Close the back of a small brushless motor and carry what stands behind it. Motor housing joint: z = 0, z toward the robot.

The housing is 62 mm outside with a 50.04 mm bore. It has M2.5 threads at radius 28 mm (75/195/315°), and M3 tie screws pass at the same radius (45/165/285°). Inside, the coils, 34 to 46.5 mm across, end at z −3. The rotor's magnet ring, 18 mm bore, ends at z −5. The shaft's bearing, 6 × 13 × 5, starts at z −6.5, with a 0.5 mm spring washer behind it.

A brake of 34 mm diameter stands at z = 0, with M2.5 screws at radius 13.8 (30/150/270°) that reach 3.5 mm below it; it holds 0.18 N m. Three circuit-board posts stand at z 2.5, radius 22 (60/180/300°), with M2.5 studs 4 mm long. Three 1.2 mm motor leads, 2 mm apart, come up at radius 21.8, 0°. We make 500 a year.

Length is saved by nesting. The bearing sits in a 17 mm boss that reaches into the magnet ring's 18 mm bore, and the brake sinks 2.5 mm into a recess that also centres it.

The recess would leave no metal for the brake's screws, so a 32 mm pad stands 4 mm down under it, inside the ring of coils. The flange is 2.5 mm thick, and a 1.5 mm spigot below it centres the shield in the housing. Together they give the posts' studs 4 mm of thread, and the spigot stays 1.5 mm clear of the coils.

A lip 1 mm thick backs the bearing's spring washer. Its 10.2 mm hole lets the shaft through to the brake. An arc slot 4.2 mm wide passes the motor leads straight up from the coils.

It is turned from 6061-T6. Spigot and bearing seat are cut in one chucking, since together they set how true the rotor runs. Slot and screw holes are milled afterwards.

The part in CadQuery (millimetres):

```python
"""End shield. Origin on the joint with the motor housing. It carries the rear bearing, the brake and the board's posts. The brake's screws end inside the ring of coils."""

from math import cos, radians, sin
import cadquery as cq

FINGERS = 3
LOBES = [360 / FINGERS * k for k in range(FINGERS)]
VALLEYS = [a + 180 / FINGERS for a in LOBES]
CLEAR = {2.5: 2.9, 3: 3.4, 4: 4.5, 6: 6.6}
LEAD_IN = 0.5
SMALL_LEAD_IN = 0.3
SPIGOT_PLAY = 0.04
MOTOR_BEARING = (6, 13, 5)
WAVE_T = 0.5
MOTOR_WAVE_BORE = 10.2
MOTOR_D = 62
MOTOR_BOSS_D = 17
MOTOR_SCREW_R = 28
STATOR_D = 50
COIL_ROOM_BORE = 32
STATOR_SEAT_D = STATOR_D + SPIGOT_PLAY
SHIELD_T, SHIELD_SPIGOT_H, SHIELD_PAD_H, SHIELD_BOSS_H = 2.5, 1.5, 4, 6.5
LEAD_SLOT_R, LEAD_SLOT_W, LEAD_SLOT_SPAN = 21.8, 4.2, 9
BRAKE_D = 34
BRAKE_SCREW_R = 13.8
POST_R = 22
MOTOR_CONNECTOR = dict(poles=4, pitch=2, size=(12, 2, 7.6), mated=9.5, r=8.5, angle=0)


def polar(r, angle):
    return r * cos(radians(angle)), r * sin(radians(angle))


def ring(r, angles):
    return [polar(r, a) for a in angles]


TIE_ANGLES, SHIELD_SCREW_ANGLES = (45, 165, 285), (75, 195, 315)
TIES, SHIELD_SCREWS = ring(MOTOR_SCREW_R, TIE_ANGLES), ring(MOTOR_SCREW_R, SHIELD_SCREW_ANGLES)
BRAKE_SCREWS = ring(BRAKE_SCREW_R, (30, 150, 270))
POSTS = ring(POST_R, VALLEYS)


def arc_slot(r, width, start, end):
    inner, outer, middle = r - width / 2, r + width / 2, (start + end) / 2
    return (
        cq.Workplane("XY")
        .moveTo(*polar(outer, start))
        .threePointArc(polar(outer, middle), polar(outer, end))
        .tangentArcPoint(polar(inner, end), relative=False)
        .threePointArc(polar(inner, middle), polar(inner, start))
        .tangentArcPoint(polar(outer, start), relative=False)
        .close()
    )


def lead_slot():
    return arc_slot(LEAD_SLOT_R, LEAD_SLOT_W, MOTOR_CONNECTOR["angle"] - LEAD_SLOT_SPAN, MOTOR_CONNECTOR["angle"] + LEAD_SLOT_SPAN)


outer, spigot, seat, boss, c = MOTOR_D / 2, (STATOR_SEAT_D - SPIGOT_PLAY) / 2, MOTOR_BEARING[1] / 2, MOTOR_BOSS_D / 2, SMALL_LEAD_IN
pad, recess, lip, seat_to = COIL_ROOM_BORE / 2, (BRAKE_D + SPIGOT_PLAY) / 2, MOTOR_WAVE_BORE / 2, MOTOR_BEARING[2] + WAVE_T - SHIELD_BOSS_H

# Half section (radius, height) for a revolve about z.
section = [(seat + c, -SHIELD_BOSS_H), (boss, -SHIELD_BOSS_H), (boss, -SHIELD_PAD_H), (pad, -SHIELD_PAD_H), (pad, -SHIELD_SPIGOT_H),
           (spigot - LEAD_IN, -SHIELD_SPIGOT_H), (spigot, LEAD_IN - SHIELD_SPIGOT_H), (spigot, 0), (outer, 0), (outer, SHIELD_T),
           (recess + LEAD_IN, SHIELD_T), (recess, SHIELD_T - LEAD_IN), (recess, 0), (lip, 0), (lip, seat_to), (seat, seat_to), (seat, c - SHIELD_BOSS_H)]

shield = (
    cq.Workplane("XZ")
    .polyline(section).close()
    .revolve(360, (0, 0, 0), (0, 1, 0))
    .cut(lead_slot().extrude(SHIELD_T, both=True))
    .copyWorkplane(cq.Workplane("XY", origin=(0, 0, SHIELD_T)))
    .pushPoints(SHIELD_SCREWS).hole(CLEAR[2.5])
    .pushPoints(TIES).hole(CLEAR[3])
    .pushPoints(BRAKE_SCREWS + POSTS).hole(2.5)
)

result = shield
```
